In a relief valve, a 5 mm steel ball is held on a 3 mm seat by a coil spring and must lift at 232 bar. A small piece is needed between ball and spring, to centre the ball and pass on the spring's force of about 164 N. The spring is 9.5 mm outside and 5.9 mm inside. Everything sits in a 10.2 mm bore full of hydraulic oil, which has to escape past this piece when the valve opens. 2,000 a year.

Left to itself, the spring's end coil would push the ball off centre. The cup holds it in a conical dimple 4 mm wide, made with an ordinary drill point. The ball touches the cone on a circle about 2.6 mm across, safely inside the rim.

The head is 9 mm in diameter and 2.5 mm thick. It supports nearly the whole end coil and leaves 0.6 mm all round in the bore for oil. Behind it, a spigot 5.5 mm in diameter and 3 mm long enters the spring with 0.4 mm of play and keeps it central.

With 164 N in compression, strength is no issue, so free-cutting steel is chosen for quick turning. The piece comes complete off the bar, its spigot plunged with the parting blade.

The model, in CadQuery:

```python
"""Ball cup."""

from math import radians, tan
import cadquery as cq

CUP_D = 9
CUP_T = 2.5
CUP_DIMPLE = 4
CUP_SPIGOT = (5.5, 3)
CONE = tan(radians(31))  # depth of a drill's point for each mm of radius


def turned(*profile):
    """A half section of (diameter, z) points, revolved about z."""
    return (
        cq.Workplane("XZ")
        .polyline([(d / 2, z) for d, z in profile])
        .close()
        .revolve(360, (0, 0, 0), (0, 1, 0))
    )


d, length = CUP_SPIGOT

result = turned(
    (0, CUP_DIMPLE / 2 * CONE),
    (CUP_DIMPLE, 0),
    (CUP_D, 0),
    (CUP_D, CUP_T),
    (d, CUP_T),
    (d, CUP_T + length),
    (0, CUP_T + length),
)
```
